- Seals on a vial cap or rinse cup, and lets air in round a fixed needle.
- Datum: the sealing face, on the needle's axis; z up.
- Cap: 26.5 mm across, flat from 10 to 23.5 mm diameter. Cup: 27 mm across with a 9 mm mouth.
- Face seal: O-ring 12 x 1.5 mm; it must not drop out.
- Needle: 3 mm, sealed by an O-ring 3 x 1 mm, drawn out upward for changing.
- Stem above: M6 x 0.5 thread 4.5 mm long, then a nose 5.3 mm across and 2 mm long.
- Spring: 8.3 mm outside, 6.3 mm inside, seated at z 18.5.
- Air connection: 4 mm spigot, 2 mm bore, pointing forward and up at 45°.
- Load 28 N, air at 0.5 bar, acetone.
- 150 yearly.

Almost every function is concentric with the needle, so the head is turned from 304, which bears acetone and can be welded to the air spigot.

The face seal lies in a 15 mm recess, 1.25 mm deep. The ring stands out 0.25 mm and is squeezed by 17 % at most, when the 27 mm foot lands on the cap or cup. The recess narrows to 14.4 mm at the mouth, which keeps the ring in.

The needle's ring sits below the stem's thread in a 4.6 mm bore. That squeezes it 20 %, and the stem's nose shuts it in. The ring is 5 mm across and passes the thread's 5.5 mm crests without being cut.

Below, a 4.2 mm bore leaves an air gap round the needle. A milled 45° facet gives the air spigot a square seat. The neck is 9 mm, enough to carry the spring and leave 1.5 mm round the thread. Two flats 19 mm apart take a spanner.

The model, in CadQuery:

```python
"""Seal head."""

import math
import cadquery as cq

DOWN = (0, 0, -1)
UP = (0, 0, 1)
LEAD = 0.4
NEEDLE_D = 3
NEEDLE_GUIDE = NEEDLE_D + 0.1
STEM_TUBE = (6, 3.2)
STEM_PITCH = 0.5
STEM_SCREW = 4.5
STEM_NOSE = (5.3, 2)  # it seats on the floor of the head's thread, and closes the gland
HEAD_FOOT, HEAD_D, HEAD_SHOULDER, HEAD_NECK, HEAD_H, HEAD_FLATS = (27, 4), 22, 13.5, 9, 18.5, 19
HEAD_FACET, HEAD_PORT_Z, HEAD_PORT_TILT = 5, 3, 45  # the facet's top edge, from the axis; where the port's axis meets the needle's
SEAL_BORE, SEAL_CORD, SEAL_SEAT, SEAL_LIP = 12, 1.5, 1.25, (14.4, 0.25)  # O-ring, squeezed 17 %
SEAL_D = SEAL_BORE + 2 * SEAL_CORD
GLAND = (4.6, 1.6)
GLAND_MOUTH = 4.9
GLAND_Z = HEAD_H - STEM_SCREW - STEM_NOSE[1]
AIR_SPACE = (4.2, 6.5)
AIR_BORE_L = 8.5
NIPPLE_D = 4
NIPPLE_SEAT = 2.5
BORE_D = 2


def polar(r, angle):
    return r * math.cos(math.radians(angle)), r * math.sin(math.radians(angle))


def rod(at, way, d, length):
    return cq.Solid.makeCylinder(d / 2, length, cq.Vector(at), cq.Vector(way))


def cone(at, way, d, angle, depth=0):
    """Drill points, countersinks and lead-ins, d across at that depth."""
    start = cq.Vector(at) + cq.Vector(way) * depth
    return cq.Solid.makeCone(d / 2, 0, d / 2 / math.tan(math.radians(angle / 2)), start, cq.Vector(way))


def blind(body, at, way, d, depth):
    return body.cut(rod(at, way, d, depth)).cut(cone(at, way, d, 118, depth))


HEAD_PORT_WAY = cq.Vector(0, *polar(1, 90 + HEAD_PORT_TILT))
HEAD_PORT = cq.Vector(0, 0, HEAD_PORT_Z) + HEAD_PORT_WAY * ((HEAD_FACET + HEAD_SHOULDER - HEAD_PORT_Z) / math.sqrt(2))

foot, r, neck, lip, rim = HEAD_FOOT[0] / 2, HEAD_D / 2, HEAD_NECK / 2, SEAL_LIP[0] / 2, HEAD_FOOT[1]
head = (
    cq.Workplane("XZ")
    .polyline([
        (lip, 0), (foot - LEAD, 0), (foot, LEAD), (foot, rim - LEAD), (foot - LEAD, rim), (r, rim),
        (r, HEAD_SHOULDER), (neck, HEAD_SHOULDER), (neck, HEAD_H), (0, HEAD_H),
        (0, SEAL_SEAT), (SEAL_D / 2, SEAL_SEAT), (SEAL_D / 2, SEAL_LIP[1]), (lip, SEAL_LIP[1]),
    ])
    .close()
    .revolve(360, (0, 0, 0), (0, 1, 0))
)

spanner_flats = (
    cq.Workplane("XY", origin=(0, 0, rim))
    .pushPoints([(side * (HEAD_FLATS + HEAD_D) / 2, 0) for side in (-1, 1)])
    .rect(HEAD_D, 2 * HEAD_D)
    .extrude(HEAD_H - rim)
)
facet = (
    cq.Workplane("YZ")
    .polyline([(-HEAD_FACET, HEAD_SHOULDER), (-foot, HEAD_SHOULDER), (-foot, HEAD_SHOULDER + HEAD_FACET - foot)])
    .close()
    .extrude(r, both=True)
)
head = head.cut(spanner_flats).cut(facet)

top, gland = (0, 0, HEAD_H), (0, 0, GLAND_Z)
head = head.cut(rod(top, DOWN, NEEDLE_GUIDE, HEAD_H))
# the stem's thread, and under its floor the gland with its lead-in
head = (
    head.cut(rod(top, DOWN, STEM_TUBE[0], STEM_SCREW + STEM_PITCH))
    .cut(rod(gland, UP, STEM_TUBE[0] - STEM_PITCH, HEAD_H))
    .cut(rod(gland, DOWN, *GLAND))
    .cut(cone(gland, DOWN, GLAND_MOUTH, 60))
)
head = blind(head, (0, 0, 0), UP, *AIR_SPACE)  # air passage round the needle
head = blind(head, HEAD_PORT + HEAD_PORT_WAY, HEAD_PORT_WAY * -1, NIPPLE_D, NIPPLE_SEAT + 1)
head = blind(head, HEAD_PORT, HEAD_PORT_WAY * -1, BORE_D, AIR_BORE_L)

result = head
```
